This shell closes a window robot. Origin: body's middle, on the pane. The chassis meets it at z 56: R 70.6 lobes at y ±75, waist 129.6 wide, lip 1.5 high, 0.9 in. Posts at x ±47, y ±50 and ±100 end at z 76, but z 69.5 at x −47, y ±50, where the tank's 1.5 mm ears lie on them; another, with a 5.7 mm socket, has its floor at (0, −132.2, 57). Openings on x = 0: exhaust 54 mm at y 0, key 17.2 at 52.5, round-ended window 42x20 at 80.3, three 5.4 mm lamps, 11 apart, at 96.5. Key board: holes (±19.5, 58 and 98), top z 79. Four 8 mm cap legs on R 38, at 45 degrees to the axes, end at z 87.6. Spray block: 35.5 wide at y 9.5, outside x −51, up to z 75. Panel let into the top: 50x15.5, 0.3 thick, at y −104.3. Cord clamp: two screws at (±5.5, −121.5), face z 77.9. Cord and rope, both 4 mm, leave at −y. Loads: hand 150 N down; rope 450 N outward, 250 N up. 100,000 yearly.

A visible shell with this many openings, at 100,000 a year, is an injection moulding. I take ABS, which paints well, with 1.8 mm walls and at least 0.6 degrees of draft, but none on the lap, the openings and the rope's way, which are short. The top lies at z 88, so the cap's legs sink 0.4 mm into it and are located.

The skirt laps over the chassis lip. Bosses come down to the posts, and screws enter from below, so none show. Two 30 x 3.5 mm slots in the neck give the exhaust more area. They and the holes at the tip need three slides.

The rope's jerk sets the tip. The rope passes down through a scoop and round a solid bridge of 4.4 x 6.2 mm. Two sections share 450 N, about 9 MPa in shear. Cheeks tie the bridge to a 5.5 mm spigot that seats on the socket's floor, so its screw clamps solid material. The spigot needs a drop test.

The part in build123d (millimetres):

```python
"""Cover."""

import math
from functools import cache
from build123d import *

DISC_Y = 75
LOBE_R, WAIST_R = 70.6, 64.8  # half widths at the seam
SEAM_Z = 56
SHOULDER_Z = 72
DECK_Z = 74
TOP_Z = 88
SKIRT_IN = 0.6
NECK_R, COVE = 47, 2.5
VENT_W, VENT_H, VENT_Z = 30, 3.5, 80  # alike on both sides
KEY_Y = 52.5
KEY_D = 17.2
WINDOW_Y, WINDOW_W, WINDOW_H = 80.3, 42, 20
LENS_Y, LENS_PITCH, LENS_D = 96.5, 11, 5.4
PANEL_Y, PANEL_W, PANEL_H, PANEL_T, PANEL_CORNER = -104.3, 50, 15.5, 0.3, 1.2
SCOOP_Y, SCOOP_W, SCOOP_Z = -131, 15, 71
CORD_Z = 79.5
ROPE_Y = -138
ROPE_D = 5.5
NOZZLE_Y = 9.5
BLOCK_W = 35.5
BLOCK_BACK_X = -51
BLOCK_TOP = 75
BLOCK_CORNER = 4
WALL = 1.8
DRAFT, GAP = 0.6, 0.15  # draft in degrees, unless a feature gives its own; room round what is let in
ROOT_R = 0.8
LIP_IN, LIP_H = 0.9, 1.5  # lap joint at the seam
BOSS_D = 6
PILOT_D = 2.3
SMALL_BOSS_D = 4.8
SMALL_PILOT_D = 1.75
POST_X = 47
POST_YS = (50, 100)
POST_Z = 76
TANK_TOP = 69.5
EXHAUST_R = 27
CAP_SCREW_R = 38
CAP_SEAT = 0.4
ROPE_EXIT_Z, EYE_BEND, EYE_MOUTH, BUSH_D = 62, 2, 0.6, 7  # the rope lies on a rounded bridge of 4.4 x 6.2
EYE_POST_Y, EYE_POST_Z, EYE_SPIGOT_D, EYE_SPIGOT_H = -132.2, 57, 5.6, 2.2  # a spigot and a screw lead the rope's pull into the chassis
GRIP_Y = -121.5
GRIP_X = 5.5
GRIP_GAP = 3.2
PLAY = 0.1
TANK_WALL = 1.5
BOARD_T = 1.6
KEYS_Y = 72
KEYS_Z = 77.4
KEYS_HOLES = [(x, y) for x in (-19.5, 19.5) for y in (-14, 26)]
UP = (Align.CENTER, Align.CENTER, Align.MIN)
CUT = Mode.SUBTRACT


def level(z):
    return Plane.XY.offset(z)


def lean(height, draft=DRAFT):
    return abs(height) * math.tan(math.radians(draft))


def polar(r, count, start=0):
    return [(r * math.cos(a), r * math.sin(a)) for a in (math.radians(start + 360 * k / count) for k in range(count))]


def peg(points, root, tip, d, draft=DRAFT, mode=Mode.ADD, plane=Plane.XY):
    """Round bosses or cored holes from root to tip: d across at the tip, wider at the root by the draft."""
    radii = (d / 2 + lean(tip - root, draft), d / 2)[:: 1 if tip > root else -1]
    with Locations(*[plane.location * Pos(x, y, min(root, tip)) for x, y in points]):
        if draft:
            Cone(*radii, abs(tip - root), align=UP, mode=mode)
        else:
            Cylinder(d / 2, abs(tip - root), align=UP, mode=mode)


def bore(points, start, end, d, plane=Plane.XY):
    """Holes without draft: short ones, seats and pin holes."""
    peg(points, start, end, d, 0, CUT, plane)


def pilot(points, mouth, bottom, d):
    """Cored holes for thread-forming screws: d at the mouth, drafted, with a lead-in."""
    peg(points, mouth, bottom, d - 2 * lean(bottom - mouth), mode=CUT)
    peg(points, mouth, mouth + math.copysign(0.4, bottom - mouth), d - 0.1, 40, CUT)


def oblong(plane, at, w, h, r=0, angle=0):
    with BuildSketch(plane) as outline:
        with Locations(at):
            RectangleRounded(w, h, r, rotation=angle) if r else Rectangle(w, h, rotation=angle)
    return outline.sketch


def bar(at, w, h, root, tip, r=0, angle=0, draft=DRAFT, mode=Mode.ADD, planes=level):
    """A rib, pad or pocket from root to tip: w x h at the tip, larger at the root by the draft."""
    more = lean(tip - root, draft)
    loft([oblong(planes(root), at, w + 2 * more, h + 2 * more, r and r + more, angle), oblong(planes(tip), at, w, h, r, angle)], ruled=True, mode=mode)


def rounded_section(corners, *points):
    """A half section with a fillet at each of these corners."""
    with BuildSketch(Plane.XZ) as profile:
        Polygon(*points, align=None)
        fillet([profile.vertices().sort_by_distance(corner)[0] for corner in corners], ROOT_R)
    return profile.sketch


def boss(points, root, tip, d, mode=Mode.ADD):
    """Drafted bosses, d across at the tip, with a fillet at the root."""
    foot, under = d / 2 + lean(tip - root), root - math.copysign(0.2, tip - root)
    edge = foot + ROOT_R + 0.1
    with BuildPart() as one:
        revolve(rounded_section([(foot, root)], (0, under), (edge, under), (edge, root), (foot, root), (d / 2, tip), (0, tip)))
    with Locations(*points):
        add(one.part, mode=mode)


POSTS = [(sx * POST_X, sy * y) for sx in (-1, 1) for sy in (-1, 1) for y in POST_YS]
TANK_POSTS = [(-POST_X, s * POST_YS[0]) for s in (-1, 1)]  # these two screws also clamp the tank's ears
PLAIN_POSTS = [p for p in POSTS if p not in TANK_POSTS]
EYE_POST, HOOD_Z = [(0, EYE_POST_Y)], EYE_POST_Z + EYE_SPIGOT_H + PLAY
CAP_SCREWS = polar(CAP_SCREW_R, 4, 45)
LENSES = [(k * LENS_PITCH, LENS_Y) for k in (-1, 0, 1)]
KEYS_SCREWS = [(x, y + KEYS_Y) for x, y in KEYS_HOLES]
GRIP_SCREWS = [(s * GRIP_X, GRIP_Y) for s in (-1, 1)]
INNER_TOP = TOP_Z - WALL


def eight(inset, z):
    """The figure of eight, set in from the seam's outline: two lobes joined by two hollow arcs."""
    hollow = (DISC_Y**2 + WAIST_R**2 - LOBE_R**2) / (2 * (LOBE_R - WAIST_R))
    r, turn = LOBE_R - inset, math.atan2(DISC_Y, WAIST_R + hollow)
    x, y = r * math.cos(turn), DISC_Y - r * math.sin(turn)
    with BuildSketch(level(z)) as outline:
        with BuildLine():
            for s in (1, -1):
                ThreePointArc((s * x, s * y), (0, s * (DISC_Y + r)), (-s * x, s * y))
                ThreePointArc((-s * x, s * y), (-s * (WAIST_R - inset), 0), (-s * x, -s * y))
        make_face()
    return outline.sketch


@cache
def cover_form(inset):
    """The cover's skin as a solid, set in all round: skirt, deck, two 45 degree cones and the fan's neck."""
    shoulder, deck, top, neck = SHOULDER_Z - 0.4 * inset, DECK_Z - inset, TOP_Z - inset, NECK_R - inset
    edge = inset + SKIRT_IN + deck - shoulder
    foot, inside = LOBE_R - edge - 0.15 * inset, inset == WALL  # the inside is rounded
    sunk = ROOT_R / 2 if inside else 0
    with BuildPart() as form:
        loft([eight(inset, SEAM_Z), eight(inset + SKIRT_IN, shoulder), eight(edge, deck)], ruled=True)
        if inside:
            fillet(form.edges().filter_by_position(Axis.Z, shoulder - 0.01, deck + 0.01).filter_by(GeomType.LINE, reverse=True), ROOT_R)
        for s in (1, -1):
            with BuildPart() as lobe:
                with Locations((0, s * DISC_Y, deck - sunk)):
                    Cone(foot + sunk, foot - (top - deck), top - deck + sunk, align=UP, rotation=(0, 0, -90 * s))
                if inside:
                    fillet(lobe.edges().sort_by(Axis.Z)[-1], ROOT_R)
        with BuildSketch(Plane.YZ) as profile:
            with BuildLine():
                Polyline((neck + COVE, deck), (neck + COVE, deck - 1), (0, deck - 1), (0, top), (neck - 0.5, top), (neck, deck + COVE))
                RadiusArc((neck, deck + COVE), (neck + COVE, deck), -1.4 * COVE)
            make_face()
            if inside:
                fillet(profile.vertices().sort_by_distance((neck, top))[0], ROOT_R)
        revolve()
    return form.part


@cache
def scoop():
    """The recess at the tip for the cord and the rope's eye."""
    with BuildPart() as cutter:
        bar((0, SCOOP_Y - 15), SCOOP_W, 30, TOP_Z + 1, SCOOP_Z, r=3, draft=1)
        fillet(cutter.edges().group_by(Axis.Z)[0], 1.5)
    return cutter.part


@cache
def cover_notch():
    """The opening for the nozzle block."""
    with BuildPart() as cutter:
        bar((BLOCK_BACK_X + GAP - 15, NOZZLE_Y), 30, BLOCK_W + 2 * GAP, SEAM_Z - 1, BLOCK_TOP, r=BLOCK_CORNER + GAP)
    return cutter.part


def vent(start, end):
    """An exhaust slot through the neck, along x."""
    with BuildPart() as cutter:
        with BuildSketch(Plane.YZ.offset(start)):
            with Locations((0, VENT_Z)):
                SlotOverall(VENT_W, VENT_H)
        extrude(amount=end - start)
    return cutter.part


def tip_holes(reach):
    """The cord's hole and the rope's flared way out, along -y as far as reach."""
    skin = DISC_Y + LOBE_R - SKIRT_IN / 2
    with BuildPart() as cutter:
        peg([(0, CORD_Z)], -SCOOP_Y - WALL - 1, reach, BUSH_D, 0, plane=Plane.XZ)
        peg([(0, ROPE_EXIT_Z)], EYE_BEND + ROPE_D / 2 - ROPE_Y, reach, ROPE_D, 0, plane=Plane.XZ)
        peg([(0, ROPE_EXIT_Z)], skin + EYE_MOUTH, skin - 2 * EYE_MOUTH, ROPE_D - EYE_MOUTH, 35, plane=Plane.XZ)
    return cutter.part


def rope_way():
    """Down through the scoop's floor from a flared mouth, and round the bridge."""
    r, bend = ROPE_D / 2, ROPE_D / 2 + EYE_BEND
    with BuildPart() as cutter:
        with BuildSketch(level(ROPE_EXIT_Z + bend)):
            with Locations((0, ROPE_Y)):
                Circle(r)
        revolve(axis=Axis((0, ROPE_Y - bend, ROPE_EXIT_Z + bend), (-1, 0, 0)), revolution_arc=90)
        peg([(0, ROPE_Y)], ROPE_EXIT_Z + bend, SCOOP_Z, ROPE_D, 0)
        peg([(0, ROPE_Y)], SCOOP_Z, SCOOP_Z - 2 * EYE_MOUTH, ROPE_D - EYE_MOUTH, 35)
    return cutter.part


def rope_hood():
    """Walls round the scoop, and under its floor a solid bridge, which two cheeks tie to a screw boss."""
    floor, bottom, way, at = SCOOP_Z - WALL, HOOD_Z, ROPE_D + 0.4, (0, SCOOP_Y - 15)
    with BuildPart() as hood:
        bar(at, SCOOP_W + 2 * WALL - 0.4, 30 + 2 * WALL - 0.4, TOP_Z, bottom, r=3 + WALL, draft=1)
        bar(at, SCOOP_W, 30, SEAM_Z, floor, r=3, mode=CUT)
        bar(at, way + 2 * WALL, 31, floor, bottom)
        bar((0, ROPE_Y + way / 2 - 15), way, 30, SEAM_Z, floor, r=ROPE_D / 2, mode=CUT)
        extrude(oblong(Plane.YZ, (ROPE_Y - 10, ROPE_EXIT_Z + 10), 20, 20, ROPE_D / 2 + EYE_BEND), way / 2 + 1, both=True)
    return hood.part


with BuildPart() as room:
    add(cover_form(WALL))
    add(rope_hood(), mode=CUT)
    boss(PLAIN_POSTS, INNER_TOP, POST_Z, BOSS_D, mode=CUT)
    boss(TANK_POSTS, INNER_TOP, TANK_TOP + TANK_WALL, BOSS_D, mode=CUT)
    boss(KEYS_SCREWS, INNER_TOP, KEYS_Z + BOARD_T, SMALL_BOSS_D, mode=CUT)
    boss(CAP_SCREWS, INNER_TOP, TOP_Z - 7.5, SMALL_BOSS_D, mode=CUT)
    boss(GRIP_SCREWS, INNER_TOP, CORD_Z - GRIP_GAP / 2, SMALL_BOSS_D, mode=CUT)
    bar((0, GRIP_Y), 2 * GRIP_X, 1, TOP_Z, CORD_Z + GRIP_GAP / 2, mode=CUT)  # bites the cord
with BuildPart() as cover:
    add(cover_form(0))
    add(room.part, mode=CUT)
    extrude(eight(LIP_IN - GAP, SEAM_Z), LIP_H + 0.2, mode=CUT)
    peg(EYE_POST, HOOD_Z, EYE_POST_Z, EYE_SPIGOT_D - 0.1)  # the spigot seats on the floor of the post's socket
    add([scoop(), cover_notch(), vent(NECK_R - 8, NECK_R + 3), vent(8 - NECK_R, -NECK_R - 3), tip_holes(DISC_Y + LOBE_R + 1)], mode=CUT)
    add(rope_way(), mode=CUT)
    with BuildSketch(level(INNER_TOP)):
        Circle(EXHAUST_R)
        with Locations((0, KEY_Y)):
            Circle(KEY_D / 2 + 0.25)
        with Locations((0, WINDOW_Y)):
            SlotOverall(WINDOW_W + 2 * GAP, WINDOW_H + 2 * GAP)
        with Locations(*LENSES):
            Circle(LENS_D / 2 + 0.1)
    extrude(amount=WALL, mode=CUT)
    extrude(oblong(level(TOP_Z), (0, PANEL_Y), PANEL_W + 2 * GAP, PANEL_H + 2 * GAP, PANEL_CORNER + GAP), -PANEL_T, mode=CUT)
    pilot(PLAIN_POSTS, POST_Z, INNER_TOP, PILOT_D)
    pilot(TANK_POSTS, TANK_TOP + TANK_WALL, INNER_TOP, PILOT_D)
    pilot(EYE_POST, EYE_POST_Z, SCOOP_Z - WALL, PILOT_D)
    pilot(KEYS_SCREWS, KEYS_Z + BOARD_T, INNER_TOP, SMALL_PILOT_D)
    pilot(GRIP_SCREWS, CORD_Z - GRIP_GAP / 2, INNER_TOP, SMALL_PILOT_D)
    bore(CAP_SCREWS, TOP_Z, TOP_Z - CAP_SEAT, 8.3)
    pilot(CAP_SCREWS, TOP_Z - CAP_SEAT, TOP_Z - 6.2, SMALL_PILOT_D)

result = cover.part
```
